Needed: a cover for the back of a robot link, over the elbow motor and its cables. Datum: the link's rim face and the motor's axis.

- M3 threads in the rim face, toward the shoulder: 80 mm from the axis at ±36 mm, and 38 mm from it at ±38 mm.
- The cable loop needs about 16 mm of height above the face.
- Beyond the motor's axis the link has no full side wall, only a ring of about 50.5 mm radius at the bottom, and on it a gusset at each side, 20 mm high and within the same radius. The cover must enclose the motor there, down to 58 mm below the face. The elbow turns 59 mm below the face.
- Toward the shoulder, the link's own raised wall begins 103 mm from the axis.
- The link is 107 mm wide at its round end. A column passes at least 35 mm above the face.
- It is wiped, knocked and taken off for service.
- 400 a year.

A lid with a deep half-round skirt at one end is awkward in sheet metal, but simple as an ABS moulding. The parting line steps down with the skirt, so the tool opens straight, without slides.

The wall is 2 mm throughout. The crown is 19 mm high outside and 17 mm inside, which clears the cable loop and stays well below the passing column. Its edge has a 17 mm radius, so it sheds knocks.

The skirt goes down 58 mm round the motor's far half, which leaves 1 mm to the turning elbow. It follows the link's 53.5 mm end radius and leaves 1 mm to the ring inside. With 1.2° of draft it leaves the tool freely.

Each of the four screws sits in a recess open to the side, with a 2 mm floor on the rim face. The screw therefore clamps plastic against metal, and can't bend the crown.

CAD program (CadQuery, mm):

```python
"""Upper arm cap."""

import math
import cadquery as cq

UPPER_ARM = 160
STOCK = 2
DRAFT = 1.2
SKIN, SKIN_DRAFT, NOTCH = 2, 1, 7  # mouldings: wall, draft, width of a screw's notch
SEAM = 0.4
CLEAR = {2.5: 2.9, 3: 3.4, 4: 4.5}
ARM_R = 53.5
ARM_WAIST = 48.5
ARM_BLEND = 40
ARM_FRONT = 62
ARM_BACK = 139
ARM_LID_Y = 120
ARM_LID_Z = 57
ARM_CROWN = 17
ARM_CAP_SCREWS = [(s * x, z) for x, z in ((36, 80), (38, 122)) for s in (-1, 1)]


def lean(height, angle=DRAFT):
    return height * math.tan(math.radians(angle))


ARM_PARTING = ARM_FRONT - STOCK


def arm_outline(inset, z):
    """Two round ends and a waist."""
    r, waist, blend = ARM_R - inset, ARM_WAIST - inset, ARM_BLEND + inset
    y = math.sqrt((r + blend) ** 2 - (waist + blend) ** 2)
    tx, ty = (waist + blend) * r / (r + blend), y * r / (r + blend)
    return (
        cq.Workplane("XY", origin=(0, 0, z))
        .moveTo(tx, -ty)
        .threePointArc((0, r), (-tx, -ty))
        .tangentArcPoint((-waist, -y), relative=False)
        .lineTo(-waist, y - UPPER_ARM)
        .tangentArcPoint((-tx, ty - UPPER_ARM), relative=False)
        .threePointArc((0, -UPPER_ARM - r), (tx, ty - UPPER_ARM))
        .tangentArcPoint((waist, y - UPPER_ARM), relative=False)
        .lineTo(waist, -y)
        .tangentArcPoint((tx, -ty), relative=False)
        .close()
    )


def notch(x, y, inset):
    """A screw's recess, open toward the near side; grown by inset, it shapes the wall round it."""
    half, low = NOTCH / 2 + inset, SKIN - inset - (1 if inset > 0 else 0)
    edge = half + lean(60, SKIN_DRAFT)
    shape = (
        cq.Sketch()
        .push([((60 - edge) / 2, 0)])
        .rect(60 + edge, 2 * edge)
        .reset()
        .vertices()
        .fillet(half + 0.5)
    )
    plane = cq.Plane(origin=(x, y, low + 60), xDir=(math.copysign(1, x), 0, 0), normal=(0, 0, -1))
    return (
        cq.Workplane(plane)
        .placeSketch(shape)
        .extrude(60, taper=SKIN_DRAFT)
        .edges("<Z")
        .fillet(0.6)
    )


def upper_arm_cap_form(inset):
    """A crowned lid over the upper arm's back, with a skirt round the elbow motor.

    The origin lies in the rim face, on the shoulder's axis; the motor's axis is at y = -160.
    y points toward the shoulder, z out of the link.
    """
    drop, top = ARM_PARTING - ARM_LID_Y, ARM_BACK - ARM_LID_Y
    form = (
        arm_outline(inset, -ARM_PARTING if drop == -ARM_PARTING else drop)
        .extrude(top - inset - drop, taper=DRAFT)
        .edges(">Z")
        .fillet(ARM_CROWN - inset)
    )
    end, hem = -ARM_LID_Z - SEAM - inset, ARM_FRONT - ARM_LID_Y
    side = (
        cq.Workplane("YZ")
        .polyline([
            (end, 0),
            (end - lean(30), 30),
            (-300, 30),
            (-300, hem),
            (-UPPER_ARM - SEAM, hem),
            (-UPPER_ARM - SEAM - lean(hem), 0),
        ])
        .close()
        .extrude(60, both=True)
    )
    form = form.intersect(side)
    for x, z in ARM_CAP_SCREWS:
        form = form.cut(notch(x, -z, inset))
    return form


def make_upper_arm_cap():
    """An even skin on the form, with a hole in each screw's recess."""
    holes = (
        cq.Workplane("XY")
        .pushPoints([(x, -z) for x, z in ARM_CAP_SCREWS])
        .circle(CLEAR[3] / 2)
        .extrude(SKIN)
    )
    return upper_arm_cap_form(0).cut(upper_arm_cap_form(SKIN)).cut(holes)


result = make_upper_arm_cap()
```
